Soft foam, 45 mm thick, forms the barrel of a display animal and needs a light rib behind it at the girth, made as two halves that meet at the top and bottom of the middle plane. Measured on the foam's outside, this section is 873 mm high and 256 mm wide on each side, fullest 44% of the way up, and straight rods from the frame reach each half about 235 and 580 mm above the lowest point; four lengthwise 5 mm rods cross its outside. Visitors push on the flank with up to 100 N; 60 halves are wanted a year.

The rib has to follow an egg-shaped section closely enough for foam to be glued to it, yet come off a simple bender. Six bends of 30 degrees with seven straights do that: each straight touches the outline once, and every bend has the same angle. Only the radius changes, from about 90 to 470 mm, so the bender needs a former for each radius.

Where the straights touch, its line lies 46.7 mm inside the skin, so a 6.35 mm rod presses 1.5 mm into the 45 mm foam and the glue has a bed. That makes the half about 785 mm high and 209 mm deep at the rod's centre. At the bends the rod stands further out, by up to 6 mm at the one above the widest place, and presses in about 7.5 mm there; the soft foam has to give by that much.

Between the two frame rods the span is about 345 mm. With its ends held there, a 100 N push gives 100 x 345 / 8 over 25 mm³, or about 170 MPa, below the yield of S235. The foam spreads a hand's push further.

The hoop is flat, so turning it over makes the other half. The ends are welded at the middle plane.

CAD program (FreeCAD, mm):

```python
"""Girth hoop, one half. x runs up from the rod's centre at the lower end, about 45 mm above the foam's lowest point; y points outward."""

import math
import FreeCAD as App
import Part
from FreeCAD import Vector

HOOP_ROD = 6.35
TORSO_WALL = 45
TORSO_HOOPS = (3, 5, 6, 9, 10, 11, 12)
HOOP_TURN, BED = 30, 1.5  # each bend of a hoop; how far its straights press into the foam where they touch the outline
TRUNK = [
    (1338, 1810, 1338, 1860, 22, 2.0, 0.5), (1322, 1735, 1322, 1958, 85, 2.0, 0.5), (1275, 1650, 1275, 2024, 145, 2.1, 0.5),
    (1200, 1580, 1200, 2085, 192, 2.2, 0.5), (1110, 1538, 1110, 2140, 222, 2.2, 0.5), (1000, 1510, 1000, 2180, 236, 2.3, 0.5),
    (850, 1472, 850, 2200, 254, 2.3, 0.48), (700, 1442, 700, 2213, 278, 2.3, 0.45), (550, 1431, 555, 2246, 286, 2.3, 0.44),
    (400, 1443, 440, 2303, 276, 2.3, 0.43), (250, 1482, 360, 2348, 256, 2.3, 0.44), (90, 1545, 300, 2384, 240, 2.3, 0.46),
    (-70, 1640, 250, 2414, 224, 2.3, 0.48), (-170, 1810, 205, 2441, 204, 2.3, 0.5), (-172, 2010, 150, 2474, 180, 2.2, 0.52),
    (-222, 2175, 80, 2520, 160, 2.1, 0.52), (-310, 2333, -18, 2585, 141, 2.1, 0.52), (-394, 2484, -104, 2675, 127, 2.1, 0.52),
    (-468, 2635, -185, 2791, 117, 2.1, 0.52), (-533, 2787, -262, 2920, 111, 2.1, 0.52), (-588, 2939, -331, 3050, 107, 2.1, 0.52),
    (-642, 3076, -385, 3177, 104, 2.1, 0.52), (-684, 3181, -436, 3285, 100, 2.1, 0.5), (-716, 3269, -503, 3399, 96, 2.1, 0.5),
    (-747, 3323, -577, 3492, 94, 2.1, 0.5), (-788, 3358, -666, 3568, 93, 2.1, 0.5), (-836, 3372, -777, 3629, 94, 2.2, 0.5),
    (-890, 3370, -885, 3653, 97, 2.3, 0.53), (-950, 3376, -985, 3664, 100, 2.4, 0.55), (-1020, 3380, -1068, 3636, 97, 2.4, 0.53),
    (-1090, 3380, -1140, 3568, 80, 2.3, 0.45), (-1150, 3368, -1198, 3488, 62, 2.3, 0.38), (-1205, 3340, -1243, 3432, 54, 2.4, 0.36),
    (-1255, 3308, -1288, 3402, 55, 2.4, 0.36), (-1296, 3279, -1326, 3358, 50, 2.4, 0.38), (-1322, 3270, -1342, 3318, 34, 2.2, 0.45),
    (-1337, 3279, -1343, 3295, 12, 2.0, 0.5)]


def rim_point(row, degrees):
    """A point on a row's outline: 0 at its upper edge, 90 on the right, 180 at its lower edge."""
    ax, az, bx, bz, half, full, widest = row
    c, s = (math.copysign(abs(v) ** (2 / full), v) for v in (math.cos(math.radians(degrees)), math.sin(math.radians(degrees))))
    t = widest + c * (1 - widest if c > 0 else widest)
    return Vector(ax + (bx - ax) * t, half * s, az + (bz - az) * t)


def inset(rows, wall):
    """The rows of the room under a wall."""
    out = []
    for k, row in enumerate(rows):
        before, after, edges = rows[max(k - 1, 0)], rows[min(k + 1, len(rows) - 1)], []
        for i, way in ((0, wall), (2, -wall)):
            turn = math.atan2(after[i + 1] - before[i + 1], after[i] - before[i])
            edges += [row[i] + way * math.sin(turn), row[i + 1] - way * math.cos(turn)]
        out.append((*edges, row[4] - wall, *row[5:]))
    return out


def polar(radius, degrees):
    return (radius * math.cos(math.radians(degrees)), radius * math.sin(math.radians(degrees)))


def bent_line(points, radii):
    """Straights between the points, joined by bends of the given radii."""
    edges, here = [], points[0]
    for a, b, c, radius in zip(points, points[1:], points[2:], radii):
        before, after = (b - a).normalize(), (c - b).normalize()
        half_turn = before.getAngle(after) / 2
        cut = radius * math.tan(half_turn)
        start, end = b - before * cut, b + after * cut
        middle = b + (after - before).normalize() * (radius / math.cos(half_turn) - radius)
        edges += [Part.LineSegment(here, start).toShape(), Part.Arc(start, middle, end).toShape()]
        here = end
    return Part.Wire([*edges, Part.LineSegment(here, points[-1]).toShape()])


def bent(points, radii, d, seam=30):
    z_dir = (points[1] - points[0]).normalize()
    x_dir = z_dir.cross(points[2] - points[1]).normalize()
    across = App.Rotation(x_dir, z_dir.cross(x_dir), z_dir, "ZXY")
    section = Part.Wire([Part.makeCircle(d / 2)])
    section.Placement = App.Placement(points[0], across * App.Rotation(Vector(0, 0, 1), seam))
    return bent_line(points, radii).makePipeShell([section], True, False)


def hoop_row(k):
    return inset(TRUNK, TORSO_WALL + HOOP_ROD / 2 - BED)[k]


def hoop_line(k):
    """Half a hoop: seven straights that touch the row's outline, with six equal turns between them."""
    row = hoop_row(k)
    ax, az, bx, bz = row[:4]
    origin, up = Vector(ax, 0, az), Vector(bx - ax, 0, bz - az).normalize()
    rim = [rim_point(row, a) for a in range(181)]
    outline = [Vector((p - origin).dot(up), p.y, 0) for p in rim]
    normals = [Vector(*polar(1, HOOP_TURN * n), 0) for n in range(180 // HOOP_TURN + 1)]
    touches = [max(outline, key=normal.dot) for normal in normals]
    points, radii = [Vector(round(touches[0].x), 0, 0)], []
    for m, n, p, q in zip(normals, normals[1:], touches, touches[1:]):
        a, b, det = round(m.dot(p)), round(n.dot(q)), m.cross(n).z
        points.append(Vector((a * n.y - b * m.y) / det, (b * m.x - a * n.x) / det, 0))
        room = min((points[-1] - p).Length, (points[-1] - q).Length) - (2 if min(p.y, q.y) < 1 else 1) * HOOP_ROD - 1
        radii.append(max(5 * math.floor(room / math.tan(math.radians(HOOP_TURN / 2)) / 5), 10))
    return [*points, Vector(round(touches[-1].x), 0, 0)], radii


k = TORSO_HOOPS[4]

result = bent(*hoop_line(k), HOOP_ROD)
Part.show(result)
```
